Water must not enter a motor under its power receptacle. The receptacle has a flange 41.3 mm square, a round tail 31 mm across that passes down through the joint, and four M3 screws at the corners of a 31.75 mm square, all about one centre. It lands on a flat, machined aluminium face of about the same outline, whose opening is 36 mm across with well-rounded corners. The joint has to keep out a metre of water, with some oil about, and the metal may reach 100 °C. Yearly need is 6,000.

The seal has only a narrow land, (41.3 - 36) / 2 = 2.65 mm at the middle of each side, so an O-ring groove would leave almost no wall. A flat gasket uses the full width.

It takes the flange's outline with 3 mm corners. The hole is 32 mm: 0.5 mm clear of the tail all round, and smaller than the opening, so the whole land is covered even if the gasket shifts a little. The screw holes are 3.4 mm.

The sheet is 1 mm thick and is meant to be squeezed to 0.8 mm. Nitrile resists oil and is cut on a simple steel-rule die. At 100 °C it works near its limit, so it should be renewed whenever the receptacle is lifted.

The part in build123d (millimetres):

```python
"""Power gasket."""

from build123d import *

CLEAR = {2.5: 2.9, 3: 3.4, 4: 4.5, 8: 9}
GASKET_T = 1
GASKET_HOLE = 32
GASKET_CORNER = 3
POWER_FLANGE = 41.3
POWER_HOLES = 31.75


def square(pitch):
    return [(x * pitch / 2, y * pitch / 2) for x, y in ((1, 1), (-1, 1), (-1, -1), (1, -1))]


with BuildPart() as gasket:
    with BuildSketch():
        RectangleRounded(POWER_FLANGE, POWER_FLANGE, GASKET_CORNER)
        Circle(GASKET_HOLE / 2, mode=Mode.SUBTRACT)
        with Locations(*square(POWER_HOLES)):
            Circle(CLEAR[3] / 2, mode=Mode.SUBTRACT)
    extrude(amount=GASKET_T)

result = gasket.part
```
